We need the upper housing of a portable welding carriage. It shields the electrics from rain and grinding dust, and carries both the handle and a swinging torch head. Heights are from the floor, x and y from the middle of the handle, in mm.
- Lower housing: joint at 78, outline 250 x 165; M5 from below at x ±115.5, y -72/70; 4 mm dowels at x ±116, y 0.
- Deck at 150. Head post, 24 diameter, at y 38: four M4 from below on an 8 radius, and midway between two of them one 3 mm dowel on a 9 radius, 32 degrees forward of +x. It brings 10 N m of tilt and 7.5 N m of torque.
- Handle uprights, 25 wide, inner faces at x ±120: two M5 each, at 113 and 137. Above these, a shoulder reaches in to x ±117.5 and stands in a seat in the deck, at 149. Lift 450 N.
- Control panel 50 x 90 at (90, 22); M3 on 42 x 83.
- Rear socket plate 184 x 40 at height 114; M3 on 176 x 28.
- Yearly need: 200.

A closed shell with local thick spots suits a sand casting, and at 200 a year a pattern is all the tooling it justifies. I use A356 with walls cast from 4 mm and a 5 mm roof, drafted inside and out. Milling the socket plate's seat leaves 3.2 mm of wall at its lower edge.

The post is the hard spot. The roof is thickened beneath it and spot-faced, which leaves 6.5 mm of metal between the post's recess and the screw heads. The recess is 1.5 mm deep and centres the post, while the dowel hole fixes its angle.

Each upright lies in a milled slot in the end wall, so the slot's sides stop it from rocking and the two screws mainly clamp. A cast pad behind the slot gives them thread. Corner bosses take the four screws from below, so no hole for them opens upward to the rain. Panel and socket plate sit in shallow milled seats round their windows, flat enough for a gasket. The front slopes and leaves room for a name plate.

The model, in FreeCAD:

```python
"""Cover. z = 0 is the joint with the lower housing, 78 above the floor."""

import math
import FreeCAD as App
import Part
from FreeCAD import Vector

RIM, SEAM, DECK = 6, 78, 150  # heights of the lower rim, of the joint between base and cover, and of the deck
LENGTH, FRONT, REAR = 253, -85, 83  # at the lower rim
SLOPE_FOOT, SLOPE_HEAD = 109, -38  # the front slope begins at this height and meets the deck at this y
DRAFT, INNER_DRAFT, STOCK = 1, 1.5, 2  # the walls lean to leave the sand
WALL, ROOF, EDGE_R, CAST_R = 4, 5, 4, 3  # wall and roof thickness
SEAT = 1  # depth of the seats milled into cast faces
COVER_SCREWS = [(s * 115.5, y) for s in (-1, 1) for y in (-72, 70)]
DOWEL_X = 116
BAR_D = 25
BAR_HALF = 117.5
UPRIGHT_T, UPRIGHT_LAP, UPRIGHT_SCREWS = 8, 2.5, (137, 113)
POST_Y = 38
POST_D = 24
POST_SEAT = 1.5
POST_SCREWS_R = 8
TIMING_ANGLE = -32
POST_PIN, POST_PIN_R = (3, 24), 9  # diameter and length; this dowel sets the post's angle in the cover
PANEL_AT = (90, 22)
PANEL = (50, 90)
PANEL_SCREWS = (42, 83)
PANEL_WINDOW = (41, 73)
SOCKET_PLATE, SOCKET_Y, SOCKET_Z, SOCKET_SCREWS, SOCKET_WINDOW = (184, 40), 80, 114, (176, 28), (166, 31)
THREAD_PITCH = {3: 0.5, 4: 0.7, 5: 0.8, 6: 1, 8: 1.25}
CLEARANCE_HOLE = {3: 3.4, 4: 4.5, 5: 5.5, 6: 6.6}
LEAD_IN = 0.4
SIDES = (-1, 1)
PY = Vector(0, 1, 0)
PZ = Vector(0, 0, 1)
NZ = Vector(0, 0, -1)


def tan(degrees):
    return math.tan(math.radians(degrees))


def polar(radius, degrees):
    return radius * math.cos(math.radians(degrees)), radius * math.sin(math.radians(degrees))


def grid(size, centre=(0, 0)):
    return [(centre[0] + i * size[0] / 2, centre[1] + j * size[1] / 2) for i in SIDES for j in SIDES]


def drawn_in(z):
    """How far the draft has moved the outer walls in at height z."""
    return (z - RIM) * tan(DRAFT)


SLOPE = math.degrees(math.atan2(DECK - SLOPE_FOOT, SLOPE_HEAD - FRONT - drawn_in(SLOPE_FOOT)))
POST_SCREWS, POST_DOWEL = [polar(POST_SCREWS_R, TIMING_ANGLE + 45 + 90 * k) for k in range(4)], polar(POST_PIN_R, TIMING_ANGLE)


def drilled(part, way, points, d, depth, lead=0.0):
    """Holes that open towards way at these points."""
    for point in points:
        part = part.cut(Part.makeCylinder(d / 2, depth, Vector(*point), -way))
        if lead:
            part = part.cut(Part.makeCone(d / 2 + lead, d / 2, lead, Vector(*point), -way))
    return part


def tapped(part, way, points, d, depth):
    """A blind thread, drilled three pitches deeper."""
    part = drilled(part, way, points, d, depth)
    return drilled(part, way, points, round(d - THREAD_PITCH[d], 1), depth + 3 * THREAD_PITCH[d])


def steepness(edge):
    return abs(edge.tangentAt((edge.FirstParameter + edge.LastParameter) / 2).z)


def pocket(part, way, point, size, r, depth):
    """A pocket with round corners that opens towards way."""
    block = Part.makeBox(size[0], size[1], depth, Vector(-size[0] / 2, -size[1] / 2, -depth))
    block = block.makeFillet(r, [e for e in block.Edges if steepness(e) > 0.9])
    block.Placement = App.Placement(Vector(*point), App.Rotation(PZ, way))
    return part.cut(block)


def sloped(thickness=0):
    """The plane of the cover's front slope, or of its inner face."""
    normal = Vector(0, *polar(1, SLOPE - 90))
    return App.Placement(Vector(0, SLOPE_HEAD, DECK - SEAM) + normal * thickness, App.Rotation(PZ, normal))


def split(shape, plane):
    """What lies on the z side of the plane."""
    space = Part.makeBox(400, 400, 400, Vector(-200, -200, 0))
    space.Placement = plane
    return shape.common(space).Solids[0]


def leaning(centre, size, angle, top):
    """A block from the underside of the stock up to top; its walls lean in by this angle."""
    lean = (top + STOCK) * tan(angle)
    x1, x2 = centre[0] - size[0] / 2, centre[0] + size[0] / 2
    y1, y2 = centre[1] - size[1] / 2, centre[1] + size[1] / 2
    across = Part.makePolygon([
        Vector(x1, -200, -STOCK),
        Vector(x2, -200, -STOCK),
        Vector(x2 - lean, -200, top),
        Vector(x1 + lean, -200, top),
        Vector(x1, -200, -STOCK),
    ])
    along = Part.makePolygon([
        Vector(-200, y1, -STOCK),
        Vector(-200, y2, -STOCK),
        Vector(-200, y2 - lean, top),
        Vector(-200, y1 + lean, top),
        Vector(-200, y1, -STOCK),
    ])
    return Part.Face(across).extrude(Vector(0, 400, 0)).common(Part.Face(along).extrude(Vector(400, 0, 0)))


def cover_block(wall, angle, top):
    inset = drawn_in(SEAM - STOCK) + wall
    return leaning((0, (FRONT + REAR) / 2), (LENGTH - 2 * inset, REAR - FRONT - 2 * inset), angle, top)


def cover_outside():
    """The cover as cast, with stock on its rim; it stands on the seam."""
    body = split(cover_block(0, DRAFT, DECK - SEAM), sloped())
    return body.makeFillet(EDGE_R, [e for e in body.Edges if e.CenterOfMass.z > 0])


def cover_hollow():
    """What the sand core leaves"""
    roof = DECK - SEAM - ROOF
    room = cover_block(WALL + 0.5, INNER_DRAFT, roof)
    for x, y in COVER_SCREWS:  # corner bosses
        centre = (x + math.copysign(4, x), y + math.copysign(4, y))
        room = room.cut(leaning(centre, (19, 19), -INNER_DRAFT, DECK - SEAM))
    for s in SIDES:  # pads behind the handle
        room = room.cut(leaning((s * (DOWEL_X + 4), 0), (16, BAR_D + 4), -INNER_DRAFT, DECK - SEAM))
    room = split(room, sloped(WALL))
    room = room.makeFillet(CAST_R + 1, [e for e in room.Edges if steepness(e) > 0.9])
    room = room.makeFillet(CAST_R, [e for e in room.Edges if e.CenterOfMass.z > 0 and steepness(e) < 0.9])
    return room.cut(Part.makeCone(15, 22, 4, Vector(0, POST_Y, roof - 4)))


POST_FLOOR = DECK - ROOF - 3  # spot face under the post

deck, sockets = DECK - SEAM, SOCKET_Z - SEAM
cover = cover_outside().cut(cover_hollow())
cover = split(cover, App.Placement())
cover = tapped(cover, NZ, [(x, y, 0) for x, y in COVER_SCREWS], 5, 14)
cover = drilled(cover, NZ, [(s * DOWEL_X, 0, 0) for s in SIDES], 4.03, 8, LEAD_IN)
cover = drilled(cover, PZ, [(0, POST_Y, deck)], POST_D, POST_SEAT, LEAD_IN)
cover = drilled(cover, PZ, [(0, POST_Y, POST_FLOOR - SEAM)], 25, 4)
cover = drilled(cover, PZ, [(x, POST_Y + y, deck) for x, y in POST_SCREWS], CLEARANCE_HOLE[4], 10)
cover = drilled(cover, PZ, [(POST_DOWEL[0], POST_Y + POST_DOWEL[1], deck)], POST_PIN[0] + 0.03, 10)
cover = pocket(cover, PZ, (*PANEL_AT, deck), (PANEL[0] + 0.6, PANEL[1] + 0.6), 3.3, SEAT)
for s in SIDES:
    cover = pocket(cover, PZ, (s * (BAR_HALF + 6.5), 0, deck), (14, BAR_D + 7), 3.3, SEAT)
cover = pocket(cover, PZ, (PANEL_AT[0] - 1, PANEL_AT[1], deck), PANEL_WINDOW, 3.3, ROOF + 1)
cover = tapped(cover, PZ, [(x, y, deck) for x, y in grid(PANEL_SCREWS, PANEL_AT)], 3, ROOF + 1.5)
cover = pocket(cover, PY, (0, SOCKET_Y + WALL, sockets), (SOCKET_PLATE[0] + 0.6, SOCKET_PLATE[1] + 0.6), 5.3, WALL)
cover = pocket(cover, PY, (0, SOCKET_Y, sockets), SOCKET_WINDOW, 5.3, 2 * WALL)
cover = drilled(cover, PY, [(x, SOCKET_Y, z) for x, z in grid(SOCKET_SCREWS, (0, sockets))], 3, 2 * WALL)
for s in SIDES:
    # slot for the handle's upright
    x, r = s * (BAR_HALF + UPRIGHT_LAP), (BAR_D + 0.2) / 2
    low, high = UPRIGHT_SCREWS[1] - SEAM, deck + 1
    slot = Part.Wire([
        Part.Arc(Vector(x, -r, low), Vector(x, 0, low - r), Vector(x, r, low)).toShape(),
        Part.LineSegment(Vector(x, r, low), Vector(x, r, high)).toShape(),
        Part.LineSegment(Vector(x, r, high), Vector(x, -r, high)).toShape(),
        Part.LineSegment(Vector(x, -r, high), Vector(x, -r, low)).toShape(),
    ])
    cover = cover.cut(Part.Face(slot).extrude(Vector(s * UPRIGHT_T, 0, 0)))
    cover = drilled(cover, Vector(s, 0, 0), [(x, 0, z - SEAM) for z in UPRIGHT_SCREWS], 5, 12)

result = cover
Part.show(result)
```
